- Inner half of a toy robot's left boot and shin, in one.
- Datum: floor under the knee, in the joint plane with the outer half; x back, y up, z toward the other boot. From y 38 to 48 the joint shifts to z 1.7 and stays there.
- Outer half: spigots 4.3 mm across and 0.8 long at (−24, 15.8), (23, 15.8), (1.5, 48.5), for 2.3 × 6 mm screws from this side. Its seam has a tongue 0.4 mm thick and 0.6 high, in lengths round toe and heel, along the sole between the wheels and up the shin.
- Wheels 10 mm across and 5 wide at (−20, 5) and (27, 5); pawls at (−17.3, 13.5) and (29.7, 13.5). All turn on 2 × 11 mm pins centred on the joint.
- A like pin at (7.5, 54), centred on z 1.7, carries a link 4.4 mm thick.
- Knee at y 59.5: the thigh's boss ends at z 15.6, with a 5.05 mm socket 3.8 deep.
- The other boot's side begins beyond z 25.
- 55 N across the knee; 200,000 a year.

Everything the leg runs on is trapped between two shells, so this half is mostly a set of sockets inside a 1.0 mm ABS skin, injection moulded.

Each pin reaches into this half by half its length, 5.5 mm, ends in a 2.1 mm blind hole and needs no other fixing. The bosses beside the wheels start 2.7 mm from the joint, 0.2 mm clear of each wheel. Ribs tie them to the sole, so the axle load doesn't hang on the bosses alone. The sole itself ends 1 mm above the floor, and windows let the wheels through.

At the knee a peg of 4.9 mm, 3.5 long, enters the thigh's socket. With a 2.4 mm core hole it sees 55 × 1.75 / 10.9 = 9 MPa. The link pin's boss is webbed to the calf.

The screw wells are on this side, which faces the other leg. The mould's parting follows the shift of the joint. Toe slots, instep block and ankle disc are moulded in.

The model, in CadQuery:

```python
"""Left boot inner. Drawn in the brief's axes, then mirrored in the joint plane: the result reaches toward -z, where the other boot stands."""

import math
import cadquery as cq

WALL, SKIN, LIMB_SKIN = 1.4, 1.1, 1.0  # of screw seats and the instep block; of the ankle disc; of the boot's skin
DRAFT = 1.5  # of skins
CORE_DRAFT = 0.6  # of bosses, wells and ribs
SHUT_OFF = 3  # lean of a window's edges, beside which cavity and core shut on each other
FAR = 30  # reaches out of any half shell
LIP_W, LIP_H = 0.4, 0.6  # the stepped lip of every seam
SEAM_GAP = 0.2  # the dark line down thighs and boots
SLIP = 0.1  # play of laid-in pieces
RUN, PLAY = 0.15, 0.2  # running play at shafts and journals, and between other mouldings
CLEAR_D, BOSS_D, WELL_D = 2.5, 4.6, 4.9
SPIGOT = 0.8  # each screw boss enters the other half and locates it
SEAT = SPIGOT + WALL  # floor of a screw well
SHAFT_D = 2
LEAD_IN = 0.3
PIN_L = 11
HIP_Z = 85
THIGH_L = 26
LINK_OFFSET = (7.5, -5.5)  # the rear link's pins from hip and knee
CRANK_RISE, THROW = 14, 2.8
STRIDE = math.degrees(math.atan(THROW / CRANK_RISE))  # each thigh's angle with the crank pins level
KNEE_Z = HIP_Z - THIGH_L * math.cos(math.radians(STRIDE))
KNEE_BOSS_D, KNEE_PEG_L, KNEE_TOP = 7.6, 3.5, 13.9
LINK_T = 4.4
SEAM_JOG, JOG_LOW, JOG_HIGH = 1.7, 38, 48  # below the calf the seam lies further out
SHIN = [(17, -11, 12.5, 10, 2.4), (22, -13.6, 15.5, 13.6, 2.4), (28, -14.8, 17, 16, 2.4), (33, -14.8, 17, 16.6, 2.4), (38, -14, 16, 16, 2.4),
        (43, -13, 14, 14.6, 2.5), (48, -12.4, 12.7, 13.4, 2.6), (58.5, -12.3, 12.5, 13.1, 2.7)]
COLLAR = [(53.2, -13.3, 13.4, 14, 2.7), (58, -13.1, 13.3, 13.9, 2.7)]
COLLAR_TOP = 56.2  # at the seam; the rim rises toward the knee discs
FOOT = [(3, -34, 33.9, 19.6, 2.4), (10, -33.9, 33.9, 19.6, 2.4), (13, -33.1, 33.8, 19.3, 2.4), (17, -30.6, 32, 17.8, 2.4), (21, -26.8, 26.5, 15.2, 2.3),
        (25, -21, 19.3, 11, 2.2), (28.3, -13, 11, 5.5, 2.1)]
SOLE = [(-31.5, 1, 34.3, 1, 21.8, 2.5), (-31.5, 10.4, 34.3, 14.4, 21.8, 2.5), (-31, 11.3, 33.8, 15.4, 21.1, 2.5)]
TOE_BEVEL = [(-3, -27.6, 40, 20.2, 2.3), (32, -44.5, 42, 31, 2.3)]
INSTEP, INSTEP_H, INSTEP_BEVEL = [(-18.4, 22), (-9, 22), (-9, 34.2), (-17.4, 34.2)], 5, 1
TOE_CAP, TOE_CAP_RISE = [(-40, 4), (-14, 4), (-16.5, 14.5), (-20.4, 19), (-22, 24), (-22, 30), (-40, 30)], 0.5
TOE_SLOTS, TOE_SLOT_LOW, TOE_SLOT_HIGH, TOE_SLOT_DEPTH = [(2.2, 5.4), (7.5, 10.3)], 13, 20.6, 0.65
KNEE_DISC_D, KNEE_DISC_T = 12.6, 2.5
ANKLE, ANKLE_D, ANKLE_TOP, DISH = (1, 24), 16.6, 19.4, 0.6
BOOT_SCREWS = [(-24, 15.8), (23, 15.8), (1.5, 48.5)]  # two bosses keep the pawls from falling over
WHEELS_X = (-20, 27)
WHEEL_D = 10
WHEEL_W = 5
PAWL_PIVOT = (2.7, 8.5)
PIN_BOSS_D = 4.2
LINK_BOSS_D = 5.2
BOSS_CORE_ENDS = (10.5, 10.5, 10.5, 8)  # behind axle and pawl pin, front then rear; the last stays a wall inside the heel


def group(shapes):
    """Several shapes on one workplane, to be joined or cut together."""
    return cq.Workplane().newObject(shapes)


def rod(x, y, z0, z1, d, draft=0.0):
    """A round along Z, d across at z0; it narrows toward z1 by the draft."""
    start, way, long = cq.Vector(x, y, z0), cq.Vector(0, 0, z1 - z0), abs(z1 - z0)
    if not draft:
        return cq.Solid.makeCylinder(d / 2, long, start, way)
    return cq.Solid.makeCone(d / 2, d / 2 - long * math.tan(math.radians(draft)), long, start, way)


def peg(x, y, z0, z1, d, draft=0.0):
    """The same with a lead-in at z1."""
    return cq.Workplane(obj=rod(x, y, z0, z1, d, draft)).faces(">Z" if z1 > z0 else "<Z").edges().chamfer(LEAD_IN).val()


def rect(x0, x1, y0, y1):
    return [(x0, y0), (x1, y0), (x1, y1), (x0, y1)]


def outline(points, grow=0.0, radius=0.0):
    """A closed outline through the points, moved outward by grow, with round corners."""
    corners = [cq.Vector(*p) for p in points]
    if sum(a.cross(b).z for a, b in zip(corners, corners[1:] + corners[:1])) < 0:
        corners.reverse()
    ways = [(b - a).normalized() for a, b in zip(corners, corners[1:] + corners[:1])]
    moved = [p + cq.Vector(a.y + b.y, -a.x - b.x) * (grow / (1 + a.dot(b))) for p, a, b in zip(corners, ways[-1:] + ways, ways)]
    wire = cq.Wire.makePolygon(moved, close=True)
    return wire.fillet2D(radius, wire.Vertices()) if radius else wire


def prism(points, z0, z1, draft=CORE_DRAFT, grow=0.0, radius=0.0):
    """An outline at z0 drawn to z1; it narrows on the way by the draft."""
    start = outline(points, grow, radius).translate(cq.Vector(0, 0, z0))
    end = outline(points, grow - abs(z1 - z0) * math.tan(math.radians(draft)), radius).translate(cq.Vector(0, 0, z1))
    return cq.Solid.makeLoft([start, end], True)


def rib(x0, x1, y0, y1, start=0.0):
    """A rib that hangs from a shell's roof down to start."""
    return prism(rect(x0, x1, y0, y1), start, FAR, -CORE_DRAFT)


def running(steps):
    """The running total of the steps, from 0."""
    out = [0]
    for step in steps:
        out.append(out[-1] + step)
    return out


def passed(run, s):
    """How many marks of a running total lie at or before s."""
    return sum(mark <= s for mark in run)


def fair(rows, count):
    """Rows at even steps, on curves that pass through the given ones and never overshoot them."""
    steps = [max(math.dist(a[:2], b[:2]), math.dist(a[2:4], b[2:4]), abs(a[4] - b[4])) for a, b in zip(rows, rows[1:])]
    rates = [[(v - u) / h for u, v in zip(a, b)] for a, b, h in zip(rows, rows[1:], steps)]
    slopes = [rates[0], *([2 * p * q / (p + q) if p * q > 0 else 0 for p, q in zip(a, b)] for a, b in zip(rates, rates[1:])), rates[-1]]
    run, out = running(steps), []
    for i in range(count):
        s = run[-1] * i / (count - 1)
        k = min(passed(run, s), len(steps)) - 1
        t, h = (s - run[k]) / steps[k], steps[k]
        out.append([(1 + 2 * t) * (1 - t) ** 2 * a + t * (1 - t) ** 2 * h * p + t * t * (3 - 2 * t) * b + t * t * (t - 1) * h * q
                    for a, b, p, q in zip(rows[k], rows[k + 1], slopes[k], slopes[k + 1])])
    return out


def shrunk(rows, wall):
    """The rows of the surface that lies one wall further in (further out, if negative)."""
    out, sign = [], math.copysign(1, wall)
    for row in rows:
        a, b = complex(*row[:2]), complex(*row[2:4])
        u, moves, gaps = (b - a) / abs(b - a), [[], [], []], []
        for other in rows:
            p, q = (complex(*other[:2]) - a) / u, (complex(*other[2:4]) - b) / u
            gaps.append(abs(p.imag + q.imag) / 2)
            for move, (lead, gap) in zip(moves, ((p.real, p.imag), (-q.real, q.imag), (row[4] + row[6] - other[4] - other[6], gaps[-1]))):
                if abs(gap) < abs(wall):
                    move.append(sign * lead + math.sqrt(wall ** 2 - gap ** 2))
        da, db, dh = (sign * max(move) for move in moves)
        if min(gaps[0], gaps[-1]) > wall - 0.04 and min(abs(b - a) - da - db, 2 * (row[4] - dh)) > 2:
            a, b = a + u * da, b - u * db
            out.append([a.real, a.imag, b.real, b.imag, row[4] - dh, *row[5:]])
    return out


def arch(row, lean, tilt, points=16):
    """One section of a skin. Its sides lean in, its plane tilts, and its feet run on below the parting."""
    a, b, high, full = cq.Vector(*row[:2], row[6]), cq.Vector(*row[2:4], row[6]), row[4], row[5]
    across, half = (b - a).normalized(), (b - a).Length / 2
    up, lean = cq.Vector(-across.y * tilt, across.x * tilt, 1), min(lean * high, 0.5 * half)
    turns = [k * math.pi / 200 for k in range(201)]
    rise = [abs(math.sin(t)) ** (2 / full) if 0 < k < 200 else 0 for k, t in enumerate(turns)]
    fine = [complex(half - (half - lean * r) * math.copysign(abs(math.cos(t)) ** (2 / full), math.cos(t)), high * r) for t, r in zip(turns, rise)]
    run = running(abs(q - p) for p, q in zip(fine, fine[1:]))
    marks = [run[-1] * k / points for k in range(1, points)]
    spots = [(passed(run, s) - 1, s) for s in marks]
    foot = complex(-lean, -high) / abs(complex(lean, high)) * run[-1] / points
    flat = [foot, 0j, *(fine[i] + (fine[i + 1] - fine[i]) * (s - run[i]) / (run[i + 1] - run[i]) for i, s in spots), fine[-1], fine[-1] - foot.conjugate()]
    curve = [a + across * p.real + up * p.imag for p in flat]
    spline = cq.Edge.makeSpline(curve, tangents=[curve[1] - curve[0], curve[-1] - curve[-2]], parameters=list(range(len(curve))), scale=False)
    return cq.Wire.assembleEdges([spline, cq.Edge.makeLine(curve[-1], curve[0])])


def stations(rows, wall):
    """The rows that a skin is lofted through."""
    count = min(max(3 * len(rows), 4), 40) if len(rows) > 2 else 3
    rows = [(*row, 0)[:7] for row in rows]
    return fair(shrunk(fair(rows, 300), wall) if wall else rows, count)


def skin(rows, wall=0.0, parting=None):
    """A smooth half body over the parting face through rows (x, y, x, y, height, fullness, lift); with a wall, the room inside it."""
    rows = stations(rows, wall)
    count, slope, sections = len(rows), math.tan(math.radians(DRAFT)), []
    for k, row in enumerate(rows):
        before, after = rows[max(k - 1, 0)], rows[min(k + 1, count - 1)]
        across = complex(row[2] - row[0], row[3] - row[1])
        runs = [complex(after[i] - before[i], after[i + 1] - before[i + 1]) / across for i in (0, 2)]
        steep = min(max(abs(r) / max(abs(r.imag), 1e-9) for r in runs), 3)
        sections.append(arch(row, slope * steep, slope * (1 - 2 * k / (count - 1))))
    if parting is None:
        parting = cq.Solid.makeBox(600, 600, 100, cq.Vector(-300, -300, -100))
    return cq.Solid.makeLoft(sections).cut(parting.translate(cq.Vector(0, 0, -0.2 if wall else 0))).Solids()[0]


def plan(rows, wall):
    """The outline of a skin's room in the parting face."""
    one, other = ([cq.Vector(*row[k:k + 2]) for row in stations(rows, wall)] for k in (0, 2))
    return cq.Face.makeFromWires(cq.Wire.assembleEdges([
        cq.Edge.makeSpline(one), cq.Edge.makeLine(one[-1], other[-1]), cq.Edge.makeSpline(other[::-1]), cq.Edge.makeLine(other[0], one[0])]))


def raised(face, z0, z1):
    """A face of the parting plane, drawn from z0 to z1."""
    return cq.Solid.extrudeLinear(face.translate(cq.Vector(0, 0, z0)), cq.Vector(0, 0, z1 - z0))


def lip(room, runs, at=0.0):
    """The rebate that takes the seam's tongue, within the runs. room(d) is the room's outline, d further in."""
    band = room(-LIP_W - 0.1).cut(room(0.55))
    return [raised(face, at - 0.1, at + LIP_H + SLIP)
            for run in runs for face in band.intersect(cq.Face.makeFromWires(outline(run, PLAY))).Faces()]


def seam_line(room, parting):
    """The outer part of a rim stands back from the parting, which leaves a shadow line."""
    beyond = parting.translate(cq.Vector(0, 0, SEAM_GAP)).cut(*[raised(face, -5, 5) for face in room.Faces()])
    return beyond.intersect(cq.Workplane(origin=(0, 10, 0)).box(100, 120, 8).val())


def level(rows):
    """Level rows as a skin takes them."""
    return [(x0, y, x1, y, high, full) for y, x0, x1, high, full in rows]


def well_wall(x, y):
    return rod(x, y, -3, FAR, WELL_D + 2.2, -CORE_DRAFT)


def well(x, y, seat=SEAT):
    return rod(x, y, seat, FAR, WELL_D, -CORE_DRAFT)


def screw_way(x, y, at=0.0):
    """The socket for the other half's spigot, and the screw's hole."""
    return [rod(x, y, at - 1, at + SPIGOT, BOSS_D - 0.1), rod(x, y, at, at + SEAT, CLEAR_D)]


def seam(y):
    """Where the boot's parting lies at that level."""
    return SEAM_JOG * min(max((y - JOG_LOW) / (JOG_HIGH - JOG_LOW), 0), 1)


def boot_parting():
    """All that lies beyond the boot's jogged parting."""
    points = [(y, seam(y)) for y in (-60, JOG_LOW, JOG_HIGH, 120)]
    return cq.Workplane("YZ", origin=(-60, 0, 0)).polyline([*points, (120, -60), (-60, -60)]).close().extrude(120).val()


def shin(wall=0.0):
    return skin([(*row, seam(row[1])) for row in level(SHIN)], wall, boot_parting())


def foot(wall=0.0):
    """The foot's dome, with its raised toe cap, on its sole, which is bevelled under the toe."""
    bevel, dome = skin(level(TOE_BEVEL), wall), skin(level(FOOT), wall)
    if not wall:
        dome = dome.fuse(skin(level(FOOT), -TOE_CAP_RISE).intersect(prism(TOE_CAP, 0, FAR, radius=3)))
    return dome.intersect(bevel), skin(SOLE, wall).intersect(bevel)


def toe_slots(dome):
    """Shallow slots on the toe. Their outer walls run along the draw."""
    slots = []
    levels = [TOE_SLOT_LOW + (TOE_SLOT_HIGH - TOE_SLOT_LOW) * k / 4 for k in range(5)]
    for near, far in TOE_SLOTS:
        edge = []
        for y in levels:
            chord = cq.Edge.makeLine(cq.Vector(-60, y, far), cq.Vector(0, y, far)).intersect(dome)
            edge.append(cq.Vector(min(v.toTuple()[0] for v in chord.Vertices()), y, near))
        back = cq.Wire.makePolygon([edge[-1], cq.Vector(-40, levels[-1], near), cq.Vector(-40, levels[0], near), edge[0]])
        rim = cq.Wire.assembleEdges([cq.Edge.makeSpline(edge), *back.Edges()])
        slots.append(cq.Solid.extrudeLinear(cq.Face.makeFromWires(rim), cq.Vector(0.1, 0, far - near + 1)))
    floor = skin(level(FOOT), TOE_SLOT_DEPTH - TOE_CAP_RISE)
    return [slot.cut(floor) for slot in slots]


FOOT_PINS = [(x + dx, WHEEL_D / 2 + dy) for x in WHEELS_X for dx, dy in ((0, 0), PAWL_PIVOT)]
LINK_PIN = (LINK_OFFSET[0], KNEE_Z + LINK_OFFSET[1])


def knee_mouth():
    """The shin's open top, between the knee discs. It widens toward the parting."""
    wide = KNEE_TOP + 0.2
    inside, rim = seam(KNEE_Z) + wide, COLLAR_TOP + wide * math.tan(math.radians(SHUT_OFF))
    return [prism(rect(-20, 20, rim, 75), inside, -5, -SHUT_OFF), rod(0, KNEE_Z, inside, 0, KNEE_BOSS_D + 0.6, -CORE_DRAFT)]


def foot_plan(more):
    both = plan(level(FOOT), LIMB_SKIN + more).fuse(plan(SOLE, LIMB_SKIN + more)).clean()
    return both.intersect(plan(level(TOE_BEVEL), LIMB_SKIN + more))


def shin_plan(more):
    return plan(level(SHIN), LIMB_SKIN + more)


def boot_lip():
    """Round toe and heel, along the sole between the wheels, and up the shin."""
    front, back = (x + s * (WHEEL_D / 2 + 1) for x, s in zip(WHEELS_X, (1, -1)))
    return [*lip(foot_plan, [rect(-36, -21, 3.5, 24), rect(21, 36, 3.5, 22), rect(front, back, 0, 4)]),
            *lip(shin_plan, [rect(10, 20, 27, JOG_LOW - 0.5)]), *lip(shin_plan, [rect(-20, -8, JOG_HIGH + 0.5, COLLAR_TOP - 2.1)], seam(JOG_HIGH))]


jog = seam(KNEE_Z)
inside = jog + KNEE_TOP + 0.2
disc = inside + KNEE_DISC_T
(link_x, link_y), beside = LINK_PIN, jog + LINK_T / 2 + RUN

room = (
    cq.Workplane(obj=shin(LIMB_SKIN))
    .union(group(foot(LIMB_SKIN)))
    .union(group([rod(*ANKLE, -0.2, ANKLE_TOP - DISH - SKIN, ANKLE_D - 2 * SKIN + 0.4, 1),
                  prism(INSTEP, -0.2, INSTEP_H + INSTEP_BEVEL - WALL, 1, grow=-WALL)]))
    .cut(group([well_wall(x, y) for x, y in BOOT_SCREWS]))
    .cut(group([rod(x, y, WHEEL_W / 2 + 0.2, FAR, PIN_BOSS_D, -CORE_DRAFT) for x, y in FOOT_PINS]))
    .cut(group([rib(x - 1.4, x + 1.4, 0, WHEEL_D / 2, WHEEL_W / 2 + 0.2) for x in WHEELS_X]))  # the axle bosses stand on the sole
    .cut(group([rod(link_x, link_y, beside, FAR, LINK_BOSS_D, -CORE_DRAFT),
                rib(link_x, 2 * link_x, link_y - 0.8, link_y + 0.8, beside + 0.5)]))  # webbed to the calf
)

dome, sole = foot()
instep = cq.Solid.makeLoft(
    [outline(INSTEP, -grow, 1.2).translate(cq.Vector(0, 0, z))
     for z, grow in ((0, 0), (INSTEP_H, 0.1), (INSTEP_H + INSTEP_BEVEL, INSTEP_BEVEL))], True)
rim_plan = foot_plan(-0.35).fuse(shin_plan(-0.35), cq.Face.makeFromWires(outline(INSTEP, -0.8))).clean()
wheel_windows = (
    cq.Workplane(origin=(0, 0, -1))
    .pushPoints([(x, 1) for x in WHEELS_X])
    .rect(WHEEL_D + 0.4, 4)
    .extrude(WHEEL_W / 2 + 0.2 + 1)
)

shell = (
    cq.Workplane(obj=shin())
    .union(group([dome, sole, skin(level(COLLAR)).translate(cq.Vector(0, 0, jog))]))
    .union(group([peg(*ANKLE, 0, ANKLE_TOP, ANKLE_D + 0.6, 1), peg(0, KNEE_Z, jog + 6, disc, KNEE_DISC_D + 0.3, 1)]))
    .union(group([instep]))
    .cut(group(knee_mouth()))
    .cut(room)
    .cut(group([*toe_slots(dome), rod(*ANKLE, ANKLE_TOP - DISH, FAR, ANKLE_D - 3.6, -30),
                rod(0, KNEE_Z, disc - DISH, FAR, KNEE_DISC_D - 3.6, -30)]))
    .union(group([peg(0, KNEE_Z, inside, inside - KNEE_PEG_L, WELL_D, 1)]))
    .cut(group([rod(0, KNEE_Z, inside - KNEE_PEG_L, inside, 2.4, 1)]))
    .cut(group([rod(*at, z + PIN_L / 2 + 0.2, z, SHAFT_D + SLIP, -CORE_DRAFT) for at, z in [(LINK_PIN, jog), *[(at, 0) for at in FOOT_PINS]]]))
    .cut(group([rod(x, y, PIN_L / 2, end, SHAFT_D - 0.3, CORE_DRAFT) for (x, y), end in zip(FOOT_PINS, BOSS_CORE_ENDS)]))
    .cut(group([*[well(x, y, SEAT + seam(y)) for x, y in BOOT_SCREWS], *boot_lip()]))
    .cut(group([seam_line(rim_plan, boot_parting())]))
    .cut(wheel_windows)
    .cut(group([way for x, y in BOOT_SCREWS for way in screw_way(x, y, seam(y))]))
)

result = shell.mirror("XY")
```
